Under each side of a carriage plate, this part holds four track rollers that run along a guide shaft. Measure down from the plate's underside and out from the carriage's centre. The plate has a tongue whose edge is at 22 mm, and M5 screws come through it at 42 mm, at 0, ±30 and ±60 mm along. Roller pins of 8 mm, with heads 9.6 mm across and 2 mm thick, stand at 33 mm, at ±22 and ±47 mm along; some are eccentric by 0.45 mm and must be turned and then locked from outside. The rollers are 24 mm across, from 13 to 24 mm down, and each carries 100 N. Two 8 mm idler axles at ±17 mm along, centred 2.3 mm down, end at 26 mm with 0.5 mm chamfers and must not slide out. End caps start at ±67 mm along, each held to this part by an M3 screw 36 mm out and 6 mm down, and press 3 mm felt wipers that reach from 21 to 31 mm out. Nothing may pass 55 mm out. The need is 1,200 a year.

The section is the same all along, so I extrude an L in 6063-T6, saw it and mill its ends to 134 mm. The block is symmetrical end to end, so one part serves both sides of the carriage.

The flange is 12.4 mm thick, the most that still clears the rollers by 0.6 mm, and gives the pins and M5 threads their length. It butts against the tongue, which places it. The outer wall is 4 mm thick and 27 mm deep; it shields the rollers and clears them by 1 mm, or by 0.55 mm where an eccentric pin is turned fully outward. Seats 2.05 mm deep let the plate shut the pin heads in. An M4 set screw from outside reaches each pin, so it can be locked with the carriage on its rail.

Slots 8.4 mm wide end at 27 mm and trap the axles. Their ends lie 1 mm off, but the slots' 2.2 mm corners stop an axle after about 0.2 mm. A 2.5 mm recess at each end squeezes the felt by 0.5 mm. M3 holes in the ends hold the caps. The outer face has seven fine grooves.

The model, in build123d:

```python
"""Side block.

The origin is the carriage's centre, in the plate's underside, with z up. Sizes that end in _Z are heights above the
rail's underside, where the plate's underside is at PLATE_Z.
"""

from build123d import *

PITCH = {3: 0.5, 4: 0.7, 5: 0.8, 6: 1}
EDGE = 0.5  # lead-in of a hole
GUIDE_X = 19
BELT_TOP_Z = 48.2
PLATE_L = 140
PLATE_W = 100
PLATE_Z = 63
TONGUE_W = 44
BLOCK_SCREW_X = 42
BLOCK_SCREW_Y = (-60, -30, 0, 30, 60)
CAP_T = 3
CAP_SCREW_X = 36
CAP_SCREW_Z = 57
CAP_THREAD = 8.5
BLOCK_L, BLOCK_H = PLATE_L - 2 * CAP_T, 27
BLOCK_FLANGE, BLOCK_WALL, BLOCK_ROOT_R = 12.4, 4, 0.5
RIB_Z, RIB_PITCH, RIBS, RIB_D = 42.7, 1.8, 7, 1
WIPER_ROOM = 2.5
WIPER_X = (21, 31)
WIPER_NOOK = WIPER_X[1] + 0.2
ROLLER_Y = (-47, -22, 22, 47)
ROLLER_REACH = 14
ROLLER_X = GUIDE_X + ROLLER_REACH
PIN_D = 8
PIN_SEAT_D = 10
PIN_SEAT_DEPTH = 2.05
SET_SCREW_Z = 54.5
IDLER_D = 25
IDLER_Y = 17
IDLER_Z = BELT_TOP_Z + IDLER_D / 2
AXLE_D = 8
AXLE_SLOT_W, AXLE_SLOT_X, AXLE_SLOT_R = 8.4, 27, 2.2  # slots that keep the idler axles from sliding out
AXLE_SLOT_DEPTH = PLATE_Z - IDLER_Z + AXLE_D / 2 + 0.1
DOWN = (Align.CENTER, Align.CENTER, Align.MAX)


def across(y):
    """The plane at y with x and z as its axes; it faces -Y."""
    return Plane.XZ.offset(-y)


def facing(point, normal):
    return Plane(point, z_dir=normal)


def core_d(size):
    return size - PITCH[size]


def core_depth(size, thread):
    return thread + 2 * PITCH[size]


def hole(d, depth):
    Cylinder(d / 2, depth, align=DOWN, mode=Mode.SUBTRACT)


def tapped(size, thread):
    """A blind tapped hole, drilled two pitches deeper than its thread."""
    hole(size, thread)
    hole(core_d(size), core_depth(size, thread))


def lead_in(d, size=EDGE):
    Cone(d / 2, d / 2 + size, size, align=DOWN, mode=Mode.SUBTRACT)


def side_block_section():
    inner, outer = TONGUE_W / 2, PLATE_W / 2
    with BuildSketch() as section:
        Polygon((inner, 0), (inner, -BLOCK_FLANGE), (outer - BLOCK_WALL, -BLOCK_FLANGE), (outer - BLOCK_WALL, -BLOCK_H),
                (outer, -BLOCK_H), (outer, 0), align=None)
        fillet(section.vertices(), BLOCK_ROOT_R)
        with Locations([(outer, RIB_Z + k * RIB_PITCH - PLATE_Z) for k in range(RIBS)]):
            Circle(RIB_D / 2, mode=Mode.SUBTRACT)
    return section.sketch


section = side_block_section()
with BuildPart() as block:
    extrude(across(-BLOCK_L / 2) * section, amount=BLOCK_L, dir=(0, 1, 0))
    with BuildSketch():  # room for a wiper at each end
        with Locations((0, -BLOCK_L / 2), (0, BLOCK_L / 2)):
            Rectangle(2 * WIPER_NOOK, 2 * WIPER_ROOM)
    extrude(amount=-BLOCK_FLANGE, mode=Mode.SUBTRACT)
    with Locations([(BLOCK_SCREW_X, y) for y in BLOCK_SCREW_Y]):
        hole(5, BLOCK_FLANGE)
    with Locations([(ROLLER_X, y) for y in ROLLER_Y]):
        hole(PIN_D, BLOCK_FLANGE)
        hole(PIN_SEAT_D, PIN_SEAT_DEPTH)
        with Locations((0, 0, -PIN_SEAT_DEPTH)):
            lead_in(PIN_D, 0.3)
    with Locations([facing((PLATE_W / 2, y, SET_SCREW_Z - PLATE_Z), (1, 0, 0)) for y in ROLLER_Y]):
        hole(4, PLATE_W / 2 - ROLLER_X)
        lead_in(4)
    with BuildSketch():
        with Locations((0, -IDLER_Y), (0, IDLER_Y)):
            RectangleRounded(2 * AXLE_SLOT_X, AXLE_SLOT_W, AXLE_SLOT_R)
    extrude(amount=-AXLE_SLOT_DEPTH, mode=Mode.SUBTRACT)
    with Locations([facing((CAP_SCREW_X, s * BLOCK_L / 2, CAP_SCREW_Z - PLATE_Z), (0, s, 0)) for s in (-1, 1)]):
        tapped(3, CAP_THREAD)

result = block.part
```
